- Sits on the outlet of a pool robot's pump. It must let 16 m³/h through and keep a 12 mm test finger off the impeller.
- Datum: the rim of the pump tube; heights run upward.
- Tube: bore 60.6 at the rim, narrowing 0.7 degrees a side; outside 65.6. A notch at 45 degrees is 4.4 wide and 3.2 deep.
- Impeller and its screw end at -27.
- Above, the filter's cone ends in a ring with a 67 mm opening, from 3.0 to 5.5. Just under the ring, the eight-sided cone is 76.4 mm across its flats inside. It is there in normal use.
- The lid's outlet begins at 5.5.
- It should come off by hand to clear hair from the impeller.
- Chlorinated water. 30,000 a year.

It needs to be thin, cheap and slightly springy for a hand fit, so it is moulded PP.

Twelve straight vanes join a slim hub to a ring. Where the ring is narrowest, at radius 28.3, a disc of only about 10 mm passes between two vanes. With eight vanes it would be 14 mm, and the finger would get in. The vanes are 1.7 to 1.9 mm thick, which leaves most of the outlet open.

A spigot 7 mm deep goes into the tube with a light press, under 0.1 mm, so fingers can pull it out. A lug in the tube's notch stops it turning with the water's swirl.

The flange, 74 mm across, rests on the rim and reaches under the cone's ring with about 1 mm to spare. With the filter in, the guide cannot lift off. Its neck is 65.6 mm and passes through the ring's opening.

With the filter out, fingers can pull the guide off and reach the impeller, and nothing on the guide stops the pump. The robot must be unplugged first, so the top of the flange says "UNPLUG FIRST", in letters 3 mm high and sunk 0.3 mm. The cone's ring covers them in use, and they show as soon as the filter is out.

The model, in build123d:

```python
"""Flow guide. z runs upward; the rim of the pump tube, the brief's datum, is at z = 226.5."""

import math
from build123d import *

WALL = 2.5
DRAFT = 1
THROAT_Z = 232
TUBE_D = 65
TUBE_Z = (146, 226.5)
OUTLET_VANES = 12
FRONT = Plane.XZ


def slope(degrees):
    return math.tan(math.radians(degrees))


def rect(x0, x1, y0, y1):
    return [(x0, y0), (x1, y0), (x1, y1), (x0, y1)]


def outline(points, z=0, radius=0, grow=0, on=Plane.XY):
    """A closed outline through corners (u, v) or (u, v, radius), grown all round."""
    spots = [Vector(p[0], p[1], z) for p in points]
    hand = math.copysign(1, sum(a.cross(b).Z for a, b in zip(spots, spots[1:] + spots[:1])))
    corners = []
    for k, spot in enumerate(spots):
        come, go = (spot - spots[k - 1]).normalized(), (spots[(k + 1) % len(spots)] - spot).normalized()
        spot += (come + go).cross(Vector(0, 0, hand)) * (grow / (1 + come.dot(go)))
        r = points[k][2] if len(points[k]) > 2 else radius
        bend = math.acos(max(-1, min(1, come.dot(go))))
        if r and bend > 1e-4:
            r = max(r + grow * hand * math.copysign(1, come.cross(go).Z), 0.3)
            leg = r * math.tan(bend / 2)
            corners.append([spot - come * leg, spot + (go - come).normalized() * (r / math.cos(bend / 2) - r), spot + go * leg])
        else:
            corners.append([spot])
    edges = []
    for corner, following in zip(corners, corners[1:] + corners[:1]):
        edges += [Edge.make_three_point_arc(*corner)] if len(corner) > 1 else []
        edges.append(Edge.make_line(corner[-1], following[0]))
    return on * Wire(edges)


def pad(points, z0, z1, radius=0, draft=DRAFT, grow=0, on=Plane.XY):
    """An outline extruded from z0 to z1; it narrows toward z1 by its draft."""
    base = outline(points, z0, radius, grow, on)
    if not draft:
        return Solid.extrude(Face(base), on.z_dir * (z1 - z0))
    return Solid.make_loft([base, outline(points, z1, radius, grow - abs(z1 - z0) * slope(draft), on)], ruled=True)


def rib(a, b, z0, z1, thick=1.8, draft=0.5, on=Plane.XY):
    """A rib from a to b, so thick at its root z0."""
    side = Vector(b[1] - a[1], a[0] - b[0]).normalized() * (thick / 2)
    return pad([(p[0] + s * side.X, p[1] + s * side.Y) for p, s in ((a, 1), (b, 1), (b, -1), (a, -1))], z0, z1, draft=draft, on=on)


def turned(points, radius=0):
    """A profile (r, z) revolved about z."""
    return Solid.revolve(Face(outline(points, radius=radius, on=FRONT)), 360, Axis.Z)


def ring_of(shape, count, start=0):
    return [shape.rotate(Axis.Z, start + 360 * k / count) for k in range(count)]


def guide_key(grow=0):
    """The lug that keeps the flow guide from turning in the tube."""
    return pad(rect(TUBE_D / 2 - 3 - 5 * grow, TUBE_D / 2 + 5 * grow, -2, 2), TUBE_Z[1] + 1, TUBE_Z[1] - 3 - grow, grow=grow).rotate(Axis.Z, 45)


seat, top, r = TUBE_Z[1], THROAT_Z - 0.5, TUBE_D / 2
with BuildPart() as guide:
    # ring with a flange, and a keyed spigot in the tube
    add(turned([(r - 4.2, seat - 7), (r - 2.6, seat - 7), (r - 2.25, seat - 6), (r - 2.17, seat), (r + 4.5, seat), (r + 4.5, seat + 2), (r + 0.3, seat + 2.2), (r + 0.2, top - 0.8), (r - 0.5, top),
                (r - 1.9, top), (r - 2.2, seat + 3), (r - 4, seat + 0.5)]))
    add(guide_key())
    # hub and vanes
    add(turned([(0, top), (4.5, top, 2), (5.5, seat - 7), (3.4, seat - 7), (2.6, top - WALL), (0, top - WALL)]))
    add(ring_of(rib((4.3, 0), (r - 3, 0), seat - 7, seat + 1.5, 1.9) + rib((3.8, 0), (r - 1, 0), seat + 1.5, top - 1, 1.75), OUTLET_VANES))
    # warning, sunk in the top of the flange, for whoever pulls the guide off
    with BuildSketch(Plane.XY.offset(seat + 1.8)):
        for k, letter in enumerate("UNPLUG FIRST"):
            if letter != " ":
                with Locations(Rot(0, 0, 5.5 * (5.5 - k)) * Pos(0, r + 2.4)):
                    Text(letter, 4.2, align=(Align.CENTER, Align.CENTER))  # its capitals are 3 high
    extrude(amount=1, mode=Mode.SUBTRACT)

result = guide.part
```
